Design the leg that carries one rear castor of a wheeled clinic robot of about 150 kg, loaded.

Measure x from the machine's centre line and y rearward from its column axis. The leg bolts up against the flat underside of a base plate that ends at x = 205 and y = 462. The plate has M8 threads at (62, 372), (135, 372), (62, 445) and (125, 445). A screw head, 13 mm across and 8 mm high, sticks down from the plate at (164.3, 449.3).

The castor has an M10 stem, 12 mm long, and stands at (228, 540). Its wheel trails 26 mm. On an uneven floor, take half the machine's weight, 730 N, on this one castor.

The leg is in view and near people's feet. The left side mirrors the right. We need 200 a year.

The castor stands 78 mm behind the base plate and may trail 26 mm further, so the leg is a short cantilever: 730 N x 104 mm = 76 N m. A flat plate does this without welding. Cut from 12.7 mm S235, it is about 170 mm wide at the base plate's edge, and the stress there is about 17 N/mm².

Strength is not what sets the thickness. The castor's 12 mm stem is: it screws straight into a tapped hole and finds thread along its whole length.

Four 9 mm holes take the M8 screws. A 20 mm hole clears the screw head, which at 8 mm high disappears inside the plate. Every hole goes straight through and none is countersunk, so the same piece turned over is the left leg.

The outline is a paddle with corner radii from 20 to 80 mm, which leaves no point for a foot or a door frame to catch.

The model, in OpenSCAD:

```openscad
// Rear leg.

$fn = 192;

CASTOR_STEM = 10;
PLATE_T = 12.7;
REAR_Y = 462;
REAR_CASTOR = [228, 540];
// x, y, corner radius
REAR_LEG = [[40, 350, 20], [150, 350, 40], [200, 452, 80], [292, 515, 48], [270, 600, 55], [110, 615, 70], [40, 520, 80]];
REAR_LEG_HOLES = [[62, 372], [135, 372], [62, 445], [125, 445]];
POST = 25.4;
POST_FACE = 177;
POST_AT = [POST_FACE - POST / 2, REAR_Y - POST / 2];
CLEARANCE = 9;  // M8
SCREW_HEAD = 20;
eps = 0.01;

function xy(p) = [p[0], p[1]];
function unit(v) = v / norm(v);

// Arc that rounds corner p between its neighbours a and b, to the left or to the right.
function rounded(a, p, b, r) =
    let (
        u = unit(a - p),
        v = unit(b - p),
        angle = acos(u * v),
        centre = p + unit(u + v) * r / sin(angle / 2),
        start = p + u * r / tan(angle / 2) - centre,
        from = atan2(start[1], start[0]),
        sweep = sign(v[0] * u[1] - v[1] * u[0]) * (180 - angle),
        steps = ceil($fn * abs(sweep) / 360)
    )
    [for (i = [0:steps]) centre + r * [cos(from + sweep * i / steps), sin(from + sweep * i / steps)]];

// A polygon; the third number rounds that corner.
module outline(corners) {
    n = len(corners);
    polygon([
        for (i = [0:n - 1])
            each rounded(xy(corners[(i + n - 1) % n]), xy(corners[i]), xy(corners[(i + 1) % n]), corners[i][2])
    ]);
}

module drill(places, d) {
    for (p = places)
        translate(p)
            cylinder(d = d, h = PLATE_T + 2 * eps, center = true);
}

module leg(corners, holes, castor, post) {
    difference() {
        linear_extrude(PLATE_T, center = true)
            outline(corners);
        drill(holes, CLEARANCE);
        drill([post], SCREW_HEAD);  // room for the screw head that sticks down from the base plate
        drill([castor], CASTOR_STEM);
    }
}

leg(REAR_LEG, REAR_LEG_HOLES, REAR_CASTOR, POST_AT);
```
